- Keeps the inner rings of two wheel bearings apart on a scrubber's rear axle.
- Bearings: 6205, 25 x 52 x 15 mm. Shoulders in the wheel's hub hold their outer rings 19 mm apart, face to face.
- Axle: 25 mm diameter, standing still.
- Room around: the hub's bore between the bearings is 46 mm and turns with the wheel.
- Inner rings: about 33 mm outside diameter at the face.
- Clamping: one M10 screw in the axle's end presses rings and spacer against a shoulder, with up to 25 kN.
- Damp surroundings behind a cover.
- Two per machine, 300 a year.

If the spacer is shorter than the distance between the outer rings, the screw loads the balls sideways. So its length is the size that counts, with both ends faced on the lathe to be parallel. Exactly 19 mm would leave nothing for scatter: any spacer that comes out shorter than its hub's distance puts the screw's load on the balls. I therefore make it 19.1 ±0.05 mm long, so that even the shortest is 0.05 mm over the hub's 19 mm. The excess adds at most 0.15 mm to the wheel's end play.

The bore is 25.3 mm, which slides over the 25 mm axle and leaves the centring to the bearings. Outside I choose 32 mm. That stays on the inner rings' faces, clear of seals and outer rings, and 7 mm from the turning hub.

Its chamfered ends reach out to 31 mm, and the inner rings, with their corners of 1 mm, touch them from 27 mm on. That is π/4 × (31² − 27²) = 182 mm², so 25 kN presses it with 137 MPa, well within S235. Steel tube is near the size already and leaves little to turn. Zinc plating keeps it from rusting onto the axle.

CAD program (CadQuery, mm):

```python
"""Wheel spacer."""

import cadquery as cq

BEARING_Y = (238, 272)
EXCESS = 0.1  # over the distance between the outer rings, so that the screw never loads the balls; the length is held to +-0.05

result = (
    cq.Workplane("XY")
    .circle(32 / 2)
    .extrude(BEARING_Y[1] - BEARING_Y[0] - 15 + EXCESS)
    .edges("%CIRCLE")
    .chamfer(0.5)
    .faces(">Z")
    .workplane()
    .hole(25.3)
)
```
